A grinding spindle's motor sits above and to one side of the spindle, on a plate 152 mm long that slides to tension the belt. One upright piece at each end of that plate carries it. Design this piece; 20 a year.

Zero is the top of the steel foot it is welded to, straight above the spindle; "out" is towards the motor. The foot reaches 55 mm to both sides of zero. With the motor in its basic position, its axis is 136 mm out and 148.5 up, and its body is 174 mm across and longer than the plate. The plate's ends have M8 threads 22 and 219 mm out, 51 up.

The motor moves along a line that leans outward 32.5° from upright, 19 mm down and 25 mm up. Weight and belt pull put up to 600 N on one piece, with vibration. Dusty air.

All the shapes here lie in one plane, so a laser-cut plate does the whole job: 10 mm S235, welded to the foot and painted.

Two slots, 10 mm wide, follow the motor's path over its full 44 mm, leaning 32.5°. M8 bolts clamp the motor plate through them anywhere on the way. The motor is longer than the plate and would hit the ribs, so a scoop 180 mm wide follows the same path and leaves 3 mm round the body.

The scoop leaves the least height, 42 mm, about 126 mm out. With the motor right up, the outer bolt sits 232 mm out. If it takes half the load, 300 N × 106 mm = 32 N m on a 10 × 42 mm section gives 11 MPa. That is low, which suits a welded part that shakes.

The base runs 50 mm inward, which leaves 5 mm of the foot for the weld. The outer lower corner is cut away at a slant.

CAD program (OpenSCAD, mm):

```openscad
// Stand rib, drawn lying flat from the brief's zero: y is up, and out is -x.

$fn = 360;

SHELF_Z = 1310;
SHELF_T = 25;
SHELF_TOP = SHELF_Z + SHELF_T;
BLOCK = 110;
SPINDLE_Y = -110;
SPINDLE_Z = SHELF_TOP + BLOCK / 2;
BELT_C = 253.2;
BELT_LEAN = 32.5;
MOTOR_Y = SPINDLE_Y - round(BELT_C * sin(BELT_LEAN) * 100) / 100;
MOTOR_Z = SPINDLE_Z + round(BELT_C * cos(BELT_LEAN) * 100) / 100;
STAND_T = 10;
MOTOR_PLATE_T = 15;
STAND_Z = SHELF_TOP + BLOCK + STAND_T;
MOTOR_SHIFT = [-19, 25];
TENSION_BOLT_YS = [-83, 114];
MOTOR_H = 90;  // shaft height
MOTOR_AC = 174;  // housing diameter over the fins
MOTOR_PLATE_Z = MOTOR_Z - MOTOR_H - MOTOR_PLATE_T;

// Slots along the belt, for the motor's whole shift.
module belt_slots(points, w) {
    for (point = points)
        translate(point)
            rotate(90 + BELT_LEAN)
                hull()
                    for (shift = MOTOR_SHIFT)
                        translate([shift, 0])
                            circle(d = w);
}

motor = MOTOR_Y - SPINDLE_Y;
bolts = MOTOR_PLATE_Z + MOTOR_PLATE_T / 2 - STAND_Z;
top = 89;
heel = BLOCK / 2 - 5;
near = motor + TENSION_BOLT_YS[0];
far = motor + TENSION_BOLT_YS[1];

module rib() {
    linear_extrude(height = STAND_T)
        difference() {
            polygon([
                [near + 13, 0],
                [heel, 0],
                [heel, 8],
                [far + 4, top],
                [near - 29, top],
                [near - 29, 66]
            ]);
            belt_slots([[motor, MOTOR_Z - STAND_Z]], MOTOR_AC + 6);
            belt_slots([[near, bolts], [far, bolts]], 10);
        }
}

rib();
```
